One panel of a platform railing, the one beside the stair, still lacks its middle rail. It keeps people from slipping through under the top rail.

The panel's two end legs are upright tubes of 42.4 mm, with their axes 3240 mm apart. Three posts of the same tube stand between them, at 810 mm pitch from the panel's middle. The rail's axis lies in the plane of legs and posts, 437 mm above the deck. The posts are not drilled yet and will be made to suit the rail; the legs stay whole. Posts go on before the legs are set in place, and nothing has to come apart later.

Someone will stand on it sooner or later, so allow 1000 N in the middle of a bay. Indoor use. We make 40 a year.

Four short rails would need eight coped ends. One long tube, threaded through the three posts, needs only two and stays straight by itself.

It must be thinner than the posts. A tube of 33.7 mm needs a 33.8 mm hole and leaves 4.3 mm of each post's width on either side; a 42.4 mm tube would cut the posts in two. With a 2.6 mm wall, 1000 N in the middle of an 810 mm bay gives at most 1000 × 810 / 4 / 1835 = 110 N/mm², even if the posts hold the rail loosely. S235 is enough, and it welds easily.

The tube is sawn to 3220 mm. Both ends are then coped to 42.5 mm, centred on the legs' axes 3240 mm apart, so that they fit round the undrilled legs and leave a narrow, even gap for the weld.

The part in OpenSCAD (millimetres):

```openscad
// Landing knee rail.

$fn = 96;

TOP_TUBE = [42.4, 3.2];
MID_TUBE = [33.7, 2.6];
STAIR_PANEL = 3240;
eps = 0.1;

// A tube along X.
module round_bar(d, start, end, inside) {
    translate([start, 0, 0])
        rotate([0, 90, 0])
            difference() {
                cylinder(d = d, h = end - start);
                translate([0, 0, -eps])
                    cylinder(d = inside, h = end - start + 2 * eps);
            }
}

long = STAIR_PANEL;

difference() {
    round_bar(MID_TUBE[0], 10 - long / 2, long / 2 - 10, MID_TUBE[0] - 2 * MID_TUBE[1]);
    for (x = [-long / 2, long / 2])
        translate([x, 0, -30])
            cylinder(d = TOP_TUBE[0] + 0.1, h = 60);
}
```
